Two of these parts hang a 2.7 kg acrylic lid on its hinge rod and stop it at 100° open. That makes 1,600 a year.

Measure from the axis of the 8 mm steel rod with the lid shut, 26 mm above the deck. The window's flat side has two M5 threads, 36 and 15 mm ahead of the axis and 8 mm below it. Its sealing face is 16.5 mm below.

The rod floats in upright slots. With the lid open, its weight sinks the rod to 22 mm above the deck. A fixed bar, 8 mm square, lies on the deck there with its rear face 2 mm behind the axis.

A 50 N push on the lid's edge, 406 mm from the rod, gives 20.3 N m for the pair. There is 7.8 mm of room between the window and the lid's side wall. The lid's ceiling is 18 mm above the axis at 18 mm behind it. Spills can reach this place.

This plate joins window, rod and stop, so the load runs from the window to the stop through steel. It is laser-cut from 3 mm stainless steel 304 and tumbled. Being flat, one shape serves both sides, and with a 3.7 mm screw head it takes 6.7 of the 7.8 mm available.

The heel's bearing face stands upright when the lid is at 100°. It is then parallel to the slots, so the rod can sink without changing the angle. With the rod down, the heel ends 1.5 mm above the deck, and 5.5 mm of its face lies on the bar, on average 16.8 mm below the rod.

Each heel therefore presses with 20,300 / 2 / 16.8 = 604 N. Over 5.5 × 3 mm that is 37 MPa, which steel bears easily.

The rod's hole is 8.2 mm and the screw holes are 5.2 mm, so the lid has little play. The lower edge stays 1.5 mm above the sealing face, clear of the gasket's side of the window.

The part in CadQuery (millimetres):

```python
"""Hinge leaf."""

import math
import cadquery as cq

LID_TOP = 284
PIVOT_Y = 187
PIVOT_Z = 276
BEVEL = 4.5
LID_OPEN = 100
HINGE_T, ROD_D = 3, 8
STOP = 8
STOP_Y = 181
HEEL, HEEL_W, HINGE_EYE_R = 20.5, 11, 11  # the hinge leaf
WINDOW_T = 20
WINDOW_SEAT = 17
APRON = (90, 179)
WINDOW_Z = LID_TOP - BEVEL - WINDOW_T
SEAT_Z = WINDOW_Z + WINDOW_SEAT
LEAF_HOLE = (5, 20)

holes = [(y - PIVOT_Y, SEAT_Z - WINDOW_SEAT / 2 - PIVOT_Z) for y in (151, APRON[1] - 7)]
face, front, low = STOP_Y + STOP - PIVOT_Y, holes[0][0] - 5.5, WINDOW_Z + 1.5 - PIVOT_Z
c, s = math.cos(math.radians(LID_OPEN)), math.sin(math.radians(LID_OPEN))
heel = [
    (x * c - y * s, x * s + y * c)
    for x, y in ((-HINGE_EYE_R, -4), (-5, -HINGE_EYE_R), (face, -HINGE_EYE_R), (face, -HEEL), (face + HEEL_W, -HEEL))
]

leaf = (
    cq.Workplane("XY")
    .polyline([(front, low), (holes[1][0] + 6, low), *heel, (-3, 5.3), (front, 0)])
    .close()
    .extrude(HINGE_T)
    .edges("|Z")
    .fillet(1)
)
leaf = leaf.cut(cq.Workplane("XY").circle(ROD_D / 2 + 0.1).extrude(HINGE_T))
leaf = leaf.cut(cq.Workplane("XY").pushPoints(holes).circle(LEAF_HOLE[0] / 2 + 0.1).extrude(HINGE_T))

result = leaf
```
